This is the lower body of a 111 g indoor camera quadcopter: it surrounds the propellers, carries the control board and battery, and is what the aircraft lands on. Measured from the centre at ground level, y rearward, four 45 mm propellers turn at x and y = ±28.6, with their hubs 16.5 to 21 mm up. The board's rubber mounts rest at 23.5 mm and their 3 mm spacers at 23.0, 18 mm out along x and y, with M2 screws from above ending at 19.5. A 60 x 16 x 13 mm pack slides in from behind, nose at y = -19, top no higher than 16. A 15 x 20 x 2.5 mm foam pad under it, squeezed by a third, presses it up, and a 5 mm strap, stuck on ahead of its nose 6 to 11 mm up, draws it forward. An XT30 plug, 10.2 mm wide with a 2.7 mm groove 4 mm back, lies with its front at y = 42, fed by two 1.7 mm leads. The receiver's 0.6 mm aerial wire runs down and forward from the board, clear of the blades. Expect 11 N knocks at the edge; 20,000 a year.

One PA6 injection moulding replaces rings, battery box and brackets, and nylon is tough; whether it takes 11 N all round the edge is to be tested. Each ring is 4.7 mm tall with a 1.4 mm wall, thickened toward its roots, and flares to a 54 mm lip that guides air in and stiffens the edge. The throat leaves 1.35 mm round the blades. A 1.3 mm web and four curved outer bridges join the rings.

Posts at 18 mm take heat-set M2 inserts sunk to 23.0, where the spacers stand on them. Melting in, an insert's 3.5 mm knurl opens the post's 3 mm rim, so it is the screw that centres the spacer. The cradle's tunnel is 17.2 mm wide at its narrow end, drafted toward the rear for a slide, with a flared mouth to lead the pack in. A buffer stops its nose. On the rear deck a lug takes the push of plugging, a low rib enters the plug's groove, and edge notches hold a cable tie. A fork keeps the leads out of the ducts.

CAD program (CadQuery, mm):

```python
"""Guard. Four bell-mouthed rings, joined by a centre web and four outer bridges, with posts and the plug's deck above and the battery cradle below."""

import math
import cadquery as cq

DIAGONAL = 80.8
MOTOR_XY = DIAGONAL / 2 / math.sqrt(2)
STACK_SQUARE = 25.5  # whoop board standard, 25.5 x 25.5
POST_R = STACK_SQUARE / math.sqrt(2)
DRAFT = 1.0
FRAME_HOLE = 2.2
RING_Z, RING_H, RING_BORE_R, RING_LIP_R, RING_WALL, RING_THROAT = 16.3, 4.7, 23.8, 27.0, 1.4, 1.5
HAUNCH = 0.5  # under the lip, each ring's wall thickens toward its roots
RING_TOP = RING_Z + RING_H
WEB_TOP, WEB_T, WEB_REACH = 20.5, 1.3, 30.0
BRIDGE_R, BRIDGE_WALL, BRIDGE_LIP, BRIDGE_LAND_R = 17.0, 1.0, 0.6, 24.5
POST_D, POST_TOP, POST_TAPER = 7.2, 23.5, 10
POST_SEAT, POST_LEAD_IN = 23.0, 0.4  # the insert's top, on which the spacer stands; the screw centres the spacer
FRAME_INSERT = (3.0, 3.0, 2.0)  # heat-set M2: hole, length, thread; its 3.5 knurl melts into the hole and isn't drawn
CRADLE_FOOT, CRADLE_HEAD, CRADLE_FLOOR = (20.0, 24.0), (20.8, 26.0), 1.3
CRADLE_WELL, CRADLE_ROOF, CRADLE_PLAY, TUNNEL_DRAFT = (17.6, 23.0), 1.5, 0.6, 0.6
MOUTH_L, MOUTH_FLARE, MOUTH_RAMP = 2.0, 0.7, 30  # leads the pack in
BATTERY, BATTERY_Y, BATTERY_Z = (16.0, 60.0, 13.0), 11.0, 2.8  # two-cell 450 mAh stick pack
BATTERY_NOSE = BATTERY_Y - BATTERY[1] / 2
BATTERY_TOP = BATTERY_Z + BATTERY[2]
BUFFER, BUFFER_Z = (11.0, 2.2), 5.5  # stops the pack's nose
FORK_Y, FORK_L, FORK_TOP, FORK_GAP, FORK_PITCH, PRONG_W = 28.0, 3.0, 25.2, 1.6, 4.0, 1.6  # keeps the two supply leads out of the ducts
DECK_END, DECK_LUG = 52.0, (3.0, 3.0, 4.0)  # carries the supply plug
AERIAL_SLOT, AERIAL_Y = (1.2, 3.0), -24.5  # the receiver's wire goes through the web, away from the blades
XT30 = (10.2, 12.0, 5.2)
XT30_Y = 42.0
XT30_WAIST_Y, XT30_WAIST_L, XT30_WAIST = 4.0, 2.7, 0.4  # the plug's finger groove takes a rib of the deck and the tie
MOTOR_PLACES = [(sx * MOTOR_XY, sy * MOTOR_XY) for sx in (-1, 1) for sy in (-1, 1)]


def oblong(width, height, radius):
    return cq.Sketch().rect(width, height).vertices().fillet(radius)


def battery_tunnel():
    """The room for the battery: drafted toward the rear, where its sides and floor flare into a mouth."""
    half, sections = CRADLE_HEAD[1] / 2, []
    for y, flare in ((-half, 0), (half - MOUTH_L, 0), (half, MOUTH_FLARE)):
        grow = (y + half) * math.tan(math.radians(TUNNEL_DRAFT))
        side = BATTERY[0] / 2 + CRADLE_PLAY + grow + flare
        low, high = CRADLE_FLOOR - grow - flare, BATTERY_TOP + grow
        sections.append(oblong(2 * side, high - low, 0.5).moved(cq.Location((0, (low + high) / 2, -y))))
    return cq.Workplane("XZ").placeSketch(*sections).loft(ruled=True)


def cradle_well():
    """Cores the cradle out from above, down to its roof."""
    return (
        cq.Workplane(origin=(0, 0, BATTERY_TOP + CRADLE_ROOF))
        .placeSketch(oblong(*CRADLE_WELL, 3))
        .extrude(RING_H + 3, taper=-2 * DRAFT)
    )


def post_hole():
    """A lead-in, the insert's seat, and room for the screw's tip."""
    bore, floor, tip, low = FRAME_INSERT[0] / 2, POST_SEAT - FRAME_INSERT[1], FRAME_HOLE / 2, WEB_TOP - WEB_T - 0.5
    return (
        cq.Workplane("XZ")
        .polyline([(0, POST_TOP), (bore + POST_LEAD_IN, POST_TOP), (bore, POST_TOP - POST_LEAD_IN), (bore, floor), (tip, floor), (tip, low), (0, low)])
        .close()
        .revolve(360, (0, 0, 0), (0, 1, 0))
    )


def copies(places, part):
    """The part at each of a workplane's points."""
    shape = part.val()
    return places.eachpoint(lambda loc: shape.moved(loc))


throat_z, wall_r, web_z = RING_Z + RING_THROAT, RING_BORE_R + RING_WALL, WEB_TOP - WEB_T
waist_y = XT30_Y + XT30_WAIST_Y
disc = (
    cq.Workplane("XZ")
    .moveTo(0, RING_Z)
    .lineTo(wall_r, RING_Z)
    .lineTo(wall_r + 0.05, throat_z)
    .radiusArc((RING_LIP_R, WEB_TOP - 0.3), 6)
    .lineTo(RING_LIP_R, RING_TOP - 0.2)
    .lineTo(RING_LIP_R - 0.2, RING_TOP)
    .lineTo(0, RING_TOP)
    .close()
    .revolve(360, (0, 0, 0), (0, 1, 0))
)
duct = (
    cq.Workplane("XZ")
    .moveTo(0, RING_Z - 1)
    .lineTo(RING_BORE_R - 0.03, RING_Z - 1)
    .lineTo(RING_BORE_R + 0.05, throat_z)
    .radiusArc((RING_LIP_R - 0.5, RING_TOP), 3.4)
    .lineTo(RING_LIP_R - 0.5, RING_TOP + 1)
    .lineTo(0, RING_TOP + 1)
    .close()
    .revolve(360, (0, 0, 0), (0, 1, 0))
)
reach = math.sqrt((BRIDGE_R + BRIDGE_LAND_R) ** 2 - MOTOR_XY ** 2)
span = math.degrees(math.atan2(MOTOR_XY, reach))
section = [(BRIDGE_R + 0.08, RING_Z), (BRIDGE_R + BRIDGE_WALL - 0.08, RING_Z), (BRIDGE_R + BRIDGE_WALL, WEB_TOP), (BRIDGE_R - BRIDGE_LIP, WEB_TOP), (BRIDGE_R - BRIDGE_LIP, WEB_TOP - 0.6), (BRIDGE_R, WEB_TOP - 1.3)]
bridge = (
    cq.Workplane("XZ")
    .polyline(section)
    .close()
    .revolve(2 * span, (0, 0, 0), (0, 1, 0))
    .rotate((0, 0, 0), (0, 0, 1), 180 - span)
)
haunch = cq.Workplane(obj=cq.Solid.makeCone(wall_r + HAUNCH - 0.15, wall_r + HAUNCH - 0.05, WEB_TOP - 0.5 - RING_Z)).translate((0, 0, RING_Z))

guard = (
    cq.Workplane(origin=(0, 0, web_z))
    .rect(2 * WEB_REACH, 2 * WEB_REACH)
    .extrude(WEB_T)
    .polarArray(WEB_REACH + 0.5, 0, 360, 4)
    .circle(2.6)
    .cutThruAll()
)
# Deck, notched for the plug's tie
deck_start = FORK_Y - FORK_L
deck = (
    cq.Workplane(origin=(0, (deck_start + DECK_END) / 2, web_z))
    .box(XT30[0], DECK_END - deck_start, WEB_T, centered=(True, True, False))
    .edges("|Z and >Y")
    .chamfer(1.5)
)
notches = (
    cq.Workplane(origin=(0, 0, web_z))
    .pushPoints([(XT30[0] / 2, waist_y), (-XT30[0] / 2, waist_y)])
    .rect(2 * XT30_WAIST, XT30_WAIST_L)
    .extrude(WEB_T)
)
guard = guard.union(deck).cut(notches)
guard = guard.union(copies(cq.Workplane().pushPoints(MOTOR_PLACES), disc))
guard = guard.union(copies(cq.Workplane().polarArray(DIAGONAL / 2 - HAUNCH, 45, 360, 4), haunch))
guard = guard.union(copies(cq.Workplane().polarArray(MOTOR_XY + reach, 0, 360, 4), bridge))
cradle = (
    cq.Workplane()
    .rect(*CRADLE_FOOT)
    .workplane(offset=WEB_TOP)
    .rect(*CRADLE_HEAD)
    .loft(ruled=True)
    .faces("<Z")
    .edges("|Y")
    .chamfer(0.4)
)
guard = guard.union(cradle)
# Ramp over the cradle's mouth, and the buffer in front of it
ramp_y, ramp_z = CRADLE_HEAD[1] / 2 - 1, RING_Z - 0.2
ramp_end = ramp_y + (web_z - ramp_z) / math.tan(math.radians(MOUTH_RAMP))
ramp = (
    cq.Workplane("YZ")
    .polyline([(ramp_y, ramp_z), (ramp_end, web_z), (ramp_y, web_z)])
    .close()
    .extrude(CRADLE_FOOT[0] / 2 - 0.5, both=True)
)
buffer = (
    cq.Workplane(cq.Plane((0, BATTERY_NOSE - BUFFER[1] / 2, web_z), (1, 0, 0), (0, 0, -1)))
    .placeSketch(oblong(*BUFFER, 0.5))
    .extrude(web_z - BUFFER_Z, taper=DRAFT)
)
guard = guard.union(ramp).union(buffer)
guard = guard.cut(copies(cq.Workplane().pushPoints(MOTOR_PLACES), duct))
# Posts for the board, each with a stepped hole for its insert
posts = (
    cq.Workplane(origin=(0, 0, WEB_TOP))
    .polarArray(POST_R, 0, 360, 4)
    .circle(POST_D / 2)
    .extrude(POST_TOP - WEB_TOP, taper=POST_TAPER)
)
guard = guard.union(posts).cut(copies(cq.Workplane().polarArray(POST_R, 0, 360, 4), post_hole()))
# The supply plug's lug and rib
lug = (
    cq.Workplane(origin=(0, XT30_Y - DECK_LUG[1] / 2, WEB_TOP))
    .rect(*DECK_LUG[:2])
    .extrude(DECK_LUG[2], taper=DRAFT)
)
rib = cq.Workplane(origin=(0, waist_y, WEB_TOP)).box(XT30[0] - 3, XT30_WAIST_L - 0.2, XT30_WAIST, centered=(True, True, False))
guard = guard.union(lug).union(rib)
# Fork for the supply leads, between the rear rings
prong_x = (FORK_PITCH + FORK_GAP + PRONG_W) / 2
fork_h = FORK_TOP - WEB_TOP + WEB_T - 0.1
fork_plane = cq.Workplane(origin=(0, FORK_Y, WEB_TOP - WEB_T + 0.1))
guard = guard.union(fork_plane.rect(FORK_PITCH - FORK_GAP + 0.1, FORK_L).extrude(fork_h, taper=DRAFT))
prongs = (
    cq.Workplane(origin=(0, FORK_Y, WEB_TOP - WEB_T + 0.1))
    .pushPoints([(-prong_x, 0), (prong_x, 0)])
    .rect(PRONG_W + 0.1, FORK_L)
    .extrude(fork_h, taper=DRAFT)
)
guard = guard.union(prongs)
aerial_slot = cq.Workplane(origin=(0, AERIAL_Y, web_z)).placeSketch(oblong(*AERIAL_SLOT, 0.5)).extrude(WEB_T)
guard = guard.cut(aerial_slot).cut(battery_tunnel()).cut(cradle_well())

result = guard
```
